This link keeps a toy robot's chest level while the body swings 100°, and also works the head. Coordinates are y rearward and z up, robot standing; x is the distance to the right of the middle.

- Base pivot: fixed 2 mm pin at (13.2, 65.5). Free width is x = 9.0 to 11.6.
- Chest pivot: (0.5, 158.1). A 2 mm pin comes from outside through the chest's cheek, which there runs from x = 15.36 to 17.24, and must be held in your link.
- Head rod: (7.1, 150.7). The rod runs at x = 11.7 to 13.9 on a 2 mm pin, also held in your link. The spine's side is at x = 6.

The body's back plate, rear face y = 5.8, reaches up to z = 122, and shoulder bosses start at x = 14.3.

A hand under the chest's tip puts 44 N of compression between the first two pivots. We make 100,000 a year, greased at assembly.

The pivots are 93.5 mm apart, so I look at buckling first. A flat bar of 6.4 × 2.2 mm, all that fits at the base pivot, has I = 5.7 mm⁴ and buckles at π² × 2,700 × 5.7 / 93.5² = 17 N. Away from the pivot I add two side walls and make it a channel 4.55 mm deep. That gives about 33 mm⁴ and 100 N, over twice the load.

That sum takes the load as central, which it is not. The cheek pushes on its pin about 6 mm outside the bar's axis, and the bar's upper bend stands about 6 mm behind the line of the pivots. Just above the channel, where a 2 mm rib backs the flat bar, each lever bends it by 44 × 6 = 264 N mm. That makes 20 and 17 MPa, and the compression adds 2: about 40 MPa against acetal's 65. The link holds, but bending leaves the smaller margin, about 1.6.

A straight link would cut through the back plate. The bar therefore bends rearward and passes it with 0.8 mm to spare as the robot stands and 0.4 mm at the other end of the swing, and the channel ends at x = 13.8, short of the shoulder bosses.

I mould it in acetal, which turns on the greased steel base pin without a bush, in a 2.2 mm bore. The other two pins are pressed into blind seats, whose floors set the gap under each pin's head. Short bosses make those seats deep enough: one reaches out to the cheek, the other in toward the spine.

The part in build123d (millimetres):

```python
"""Back link, in its place on the standing robot. Here +x is the robot's left, so the brief's x is -x.

Lying down, the toy is a train, whose nose becomes the robot's chest.
"""

import math
from build123d import *

PLAY = 0.2  # between faces that run on each other
PIN = 2
BORE = PIN + PLAY  # a pin runs in it
GRIP = 0.03  # a pin is so much larger than its seat; its knurl stands 0.08 more, so that it passes a running bore, and is not drawn
PIN_GAP = 0.15  # under a pin's head; a blind seat stops the pin there
PINS = {"short": 7, "link": 10.5, "long": 35.5, "gun": 6.4, "wheel": 10, "gear": 23, "crown": 9.5, "hip": 16, "spindle": 18, "lay": 75.5, "turret": 22.6, "axle": 63.6}  # lengths
HIP = (3, 50)
LIFT = 100  # the torso turns so far from train to robot
NOSE_PIVOT, NOSE_PITCH = (-86, 20), 4  # in train form; as a chest the nose points up by its pitch
NOSE_EYE = (-75.5, 36)  # where the back link holds the nose, in train form
HEAD_PIVOT, HEAD_TURN = (-65, 60), 97
SCREEN_SLOPE = 25
HEAD_CRANK = 9
SPINE_WIDE = 6
ROD_X = (9.25, 11.45)  # arm rod and back link run so far to the right
BACK_LINK_WIDE, BACK_LINK_X = 6.4, 13.8  # the back link is a channel
HEAD_ROD_X = (-13.9, -11.7)
CHEEK_X = (15.1, 17.5)  # at the cheek's foot; at the pin its draft has taken 0.26 off each face


def polar(centre, radius, angle):
    return (centre[0] + radius * math.cos(math.radians(angle)), centre[1] + radius * math.sin(math.radians(angle)))


def swung(point, about, angle, to=None):
    """A (y, z) point turned front-up about a pivot, which then moves to another place."""
    way = math.degrees(math.atan2(point[1] - about[1], point[0] - about[0]))
    return polar(to or about, math.dist(point, about), way - angle)


def bearing_of(a, b):
    return math.degrees(math.atan2(b[1] - a[1], b[0] - a[0]))


def pivot_for(a, b, near):
    """The pivot, close to near, of a link whose other end must reach both a and b."""
    way = [(q - p) / math.dist(a, b) for p, q in zip(a, b)]
    off = sum((n - (p + q) / 2) * w for n, p, q, w in zip(near, a, b, way))
    return tuple(n - off * w for n, w in zip(near, way))


NOSE_PIVOT_UP = swung(NOSE_PIVOT, HIP, LIFT)
NOSE_EYE_UP = swung(NOSE_EYE, NOSE_PIVOT, NOSE_PITCH, NOSE_PIVOT_UP)
HEAD_PIVOT_UP = swung(HEAD_PIVOT, NOSE_PIVOT, NOSE_PITCH, NOSE_PIVOT_UP)
LINK_PIVOT = pivot_for(NOSE_EYE, NOSE_EYE_UP, (13.5, 66))
LINK_TURN = (bearing_of(LINK_PIVOT, NOSE_EYE) - bearing_of(LINK_PIVOT, NOSE_EYE_UP)) % 360
CRANK_DOWN = polar(HEAD_PIVOT, HEAD_CRANK, SCREEN_SLOPE)
CRANK_UP = swung(CRANK_DOWN, HEAD_PIVOT, HEAD_TURN, HEAD_PIVOT_UP)
HEAD_ROD_EYE = pivot_for(swung(CRANK_DOWN, LINK_PIVOT, LINK_TURN), CRANK_UP, (7, 151))


def spot(axis, point, at):
    u, v = point[:2]
    return Vector({"x": (at, u, v), "y": (u, at, v), "z": (u, v, at)}[axis])


def outline(axis, points, at, grow=0.0, least=0.0):
    """A closed sketch through corners (u, v) or (u, v, radius), offset outward by grow. Its outer corners have the least radius or more."""
    flat = [Vector(p[0], p[1]) for p in points]
    sense = math.copysign(1, sum(a.cross(b).Z for a, b in zip(flat, flat[1:] + flat[:1])))
    corners = []
    for k, p in enumerate(flat):
        come, go = (p - flat[k - 1]).normalized(), (flat[(k + 1) % len(flat)] - p).normalized()
        bend = math.atan2(come.cross(go).Z, come.dot(go))
        out = Vector((come + go).Y, -(come + go).X).normalized() * sense
        p += out * (grow / math.cos(bend / 2))
        convex = math.copysign(1, bend * sense)
        radius = max(max(points[k][2] + grow * convex, 0.15) if len(points[k]) > 2 else 0, least * convex)
        if not radius:
            corners.append([p])
            continue
        lead = radius * math.tan(abs(bend) / 2)
        corners.append([p - come * lead, p - out * (convex * radius * (1 / math.cos(bend / 2) - 1)), p + go * lead])
    corners = [[spot(axis, (p.X, p.Y), at) for p in c] for c in corners]
    edges = []
    for this, after in zip(corners, corners[1:] + corners[:1]):
        if len(this) == 3:
            edges.append(Edge.make_three_point_arc(*this))
        if (after[0] - this[-1]).length > 1e-5:
            edges.append(Edge.make_line(this[-1], after[0]))
    return Wire(edges)


def pad(axis, points, start, end, draft=0.7, grow=0.0, least=0.0):
    """An extruded sketch that narrows from start to end by its draft."""
    way = spot(axis, (0, 0), end - start)
    solid = Solid.extrude(Face(outline(axis, points, start, grow, least)), way)
    if not draft:
        return solid
    sides = [f for f in solid.faces() if abs(f.normal_at().dot(way.normalized())) < 0.5]
    return solid.draft(sides, Plane(spot(axis, (0, 0), start), z_dir=way), draft)


def boss(axis, centre, d, start, end, draft=0.7):
    """A round pad, d across at its start."""
    plane, long = Plane(spot(axis, centre, start), z_dir=spot(axis, (0, 0), end - start)), abs(end - start)
    return Solid.make_cone(d / 2, d / 2 - long * math.tan(math.radians(draft)), long, plane) if draft else Solid.make_cylinder(d / 2, long, plane)


def hole(axis, centre, d, start, end):
    return boss(axis, centre, d, start, end, 0)


def led_in(axis, centre, d, start, end, lead=0.3):
    """A hole with a lead-in chamfer at its start."""
    way = math.copysign(lead, end - start)
    return turned(axis, centre, [(0, start), (d / 2 + lead, start), (d / 2, start + way), (d / 2, end), (0, end)])


def seat(axis, centre, d, mouth, head, kind):
    """The blind seat of a pin whose head is to stand at a given place."""
    return led_in(axis, centre, d - GRIP, mouth, head + math.copysign(PINS[kind], mouth - head))


def turned(axis, centre, profile):
    """A revolved sketch of (radius, place along the axis)."""
    wire = Wire.make_polygon([spot(axis, (centre[0] + r, centre[1]), at) for r, at in profile])
    return Solid.revolve(Face(wire), 360, Axis(spot(axis, centre, 0), spot(axis, (0, 0), 1)))


def strip(path, wide):
    """The outline of a bar with round ends along a path."""
    half, flat, sides = wide / 2, [Vector(*p) for p in path], ([], [])
    for k, p in enumerate(flat):
        ways = [(b - a).normalized() for a, b in zip(flat, flat[1:])][max(k - 1, 0):k + 1]
        come, go = ways[0], ways[-1]
        across = Vector(-(come + go).Y, (come + go).X).normalized() * (half / math.sqrt((1 + come.dot(go)) / 2))
        p += go * (half * ((k == len(flat) - 1) - (k == 0)))
        for side, sign in zip(sides, (1, -1)):
            radius = half if len(ways) == 1 else 3 * half if come.cross(go).Z * sign < 0 else half
            side.append((p.X + sign * across.X, p.Y + sign * across.Y, radius))
    return sides[0] + sides[1][::-1]


def cut(*tools):
    add(list(tools), mode=Mode.SUBTRACT)


near, far = -ROD_X[0], -ROD_X[1]
knees = [(10.3, 96), (9.8, 123), polar(HEAD_ROD_EYE, 1, 45)]
web = [polar(LINK_PIVOT, 7, bearing_of(LINK_PIVOT, knees[0])), *knees[:2], polar(knees[2], 9.5, bearing_of(knees[2], knees[1]))]
with BuildPart() as link:
    add(pad("x", strip([LINK_PIVOT, *knees, NOSE_EYE_UP], BACK_LINK_WIDE), near, far, 0))
    add(pad("x", strip(web, BACK_LINK_WIDE - 0.3), far, -BACK_LINK_X))
    cut(pad("x", strip(web, BACK_LINK_WIDE - 3.2), -BACK_LINK_X - 0.1, far))
    add([pad("x", strip([polar(web[-1], 5, bearing_of(web[-1], knees[1])), HEAD_ROD_EYE, NOSE_EYE_UP], 2), near, near + 2), boss("x", HEAD_ROD_EYE, 5, near, -SPINE_WIDE - 0.3), boss("x", NOSE_EYE_UP, 5.4, far, -CHEEK_X[0] - 0.05)])
    cut(hole("x", LINK_PIVOT, BORE, -20, 0), seat("x", NOSE_EYE_UP, PIN, -CHEEK_X[0] - 0.05, -CHEEK_X[1], "short"), seat("x", HEAD_ROD_EYE, PIN, far, HEAD_ROD_X[0] - PIN_GAP, "short"))

result = link.part
```
